- One of two folding blades on a drone rotor that turns clockwise, seen from above.
- Datum: the rotor's axis. The blade swings on an upright pivot 30 mm from it, so that it can be folded back by hand.
- A bonded bush, 13 mm outside and 9 mm long, runs on the pivot. The slot in the hub is 11 mm high; friction and spring washers take 1.7 mm of that.
- The next rotor is as large, at the same height, with its axis 868 mm away. The tips mustn't meet.
- At peak the blade lifts 66 N at about 3,150 rpm.
- Rain, grit, pesticide, sun.
- 60,000 a year, so no hand finishing.

At 60,000 a year a twisted blade should come out of the mould finished, so it is glass-filled nylon, gated at the root. It reaches 389 mm from the pivot. That makes an 838 mm rotor and leaves 30 mm to the neighbour's tips.

Pitch is 229 mm. The chord is widest, 72 mm, near 105 mm from the pivot, and the blade thins from about 6 mm at the neck to 1.7 mm at the tip.

It weighs about 92 g with its centre 180 mm from the axis, so it pulls 0.092 × 0.18 × 330² = 1.8 kN. The 32 mm root, 9.3 mm thick, has 153 mm² beside the bush: 12 MPa.

Lift bends the neck with about 15 N m. The blade therefore rises 3 degrees outward. The outer parts pull hardest and sit highest, so the pull acts some 11 mm above the neck and takes back 1.8 kN × 11 mm = 20 N m. That is 5 N m more than the lift gives, and it bends the neck downward. With a section modulus of about 130 mm³ that makes 38 MPa, and 50 MPa with the pull itself: about half of what damp glass-filled nylon bears.

Ring grooves in both root faces thin the plastic there, so that it cools evenly.

The part in CadQuery (millimetres):

```python
"""Blade CW. The origin lies on the pivot's axis, 30 mm out from the rotor's, at half the root's height; x runs outward, z up."""

from math import radians, sqrt, tan
import cadquery as cq

BOND = 0.2
PROP_D = 838
PROP_PITCH = 229
CONING = 3
PIVOT_X = 30
ROOT_D = 32
ROOT_T = 9.3
ROOT_BUSH = (13, 9)
ROOT_GROOVE = (12.7, 2.6, 2.2)  # radius, width and depth; it cores out the root from both sides
CAMBER, CHORD_RISE = 0.06, 1.5  # the chord stands steeper than the face that the pitch is measured on
BLADE = [  # from the pivot: station, leading edge, trailing edge, thickness, edge land, share of the pitch
    (8, 13, -13, 6.1, 5.4, 0), (20, 13.5, -13.5, 6.1, 4.4, 0), (36, 15, -18, 6.2, 2.4, 0.25), (55, 21, -31, 5.7, 1.4, 0.65),
    (78, 25, -43, 5.4, 1, 0.93), (105, 26, -46, 5, 1, 1), (145, 25, -44, 4.5, 1, 1), (195, 23, -39, 4, 1, 1),
    (250, 20, -33, 3.5, 1, 1), (300, 17, -27, 3, 1, 1), (340, 13, -23, 2.5, 1, 1), (370, 8, -20, 2.1, 1, 1),
    (PROP_D / 2 - PIVOT_X, -1, -18, 1.7, 1, 1)]


def lean(height, angle):
    return abs(height) * tan(radians(angle))


def span(size, middle=0):
    return middle - size / 2, middle + size / 2


def camber_point(row, u, hand):
    """The point of a blade section's mean line at the share u of its chord; hand is 1 for anticlockwise."""
    station, leading, trailing, _, _, share = row
    y = leading + u * (trailing - leading)
    slope = share * (PROP_PITCH / radians(360) / (station + PIVOT_X) + lean(1, CHORD_RISE))
    arch = share * 4 * CAMBER * (leading - trailing) * u * (1 - u)
    return cq.Vector(station, hand * y, y * slope + arch + share * lean(station - BLADE[1][0], CONING))


hand = -1

sections = []
for row in BLADE:
    thick, land = row[3:5]
    shares = (0, 0.08, 0.2, 0.4, 0.6, 0.8, 1)
    half = [cq.Vector(0, 0, land / 2 + 1.3 * (thick - land) * sqrt(u) * (1 - u)) for u in shares]
    back = [camber_point(row, u, hand) + h for u, h in zip(shares, half)]
    face = [camber_point(row, u, hand) - h for u, h in zip(shares, half)]
    sections.append(cq.Wire.assembleEdges([
        cq.Edge.makeSpline(back, parameters=shares), cq.Edge.makeLine(back[-1], face[-1]),
        cq.Edge.makeSpline(face, parameters=shares), cq.Edge.makeLine(face[0], back[0])]))
blade = cq.Workplane(obj=cq.Solid.makeLoft(sections))

root = (
    cq.Workplane("XY", origin=(0, 0, -ROOT_T / 2))
    .circle(ROOT_D / 2)
    .circle((ROOT_BUSH[0] + BOND / 2) / 2)
    .extrude(ROOT_T)
)

inner, outer = span(ROOT_GROOVE[1], ROOT_GROOVE[0])
top, floor = ROOT_T / 2, ROOT_T / 2 - ROOT_GROOVE[2]
profile = (
    cq.Sketch()
    .polygon([(inner, top), (inner + 0.2, floor), (outer - 0.2, floor), (outer, top), (inner, top)])
    .vertices("<Y")
    .fillet(0.5)
    .reset()
)
groove = cq.Workplane("XZ").placeSketch(profile).revolve(360, (0, 0, 0), (0, 1, 0))

result = blade.union(root).cut(groove).cut(groove.mirror("XY"))
```
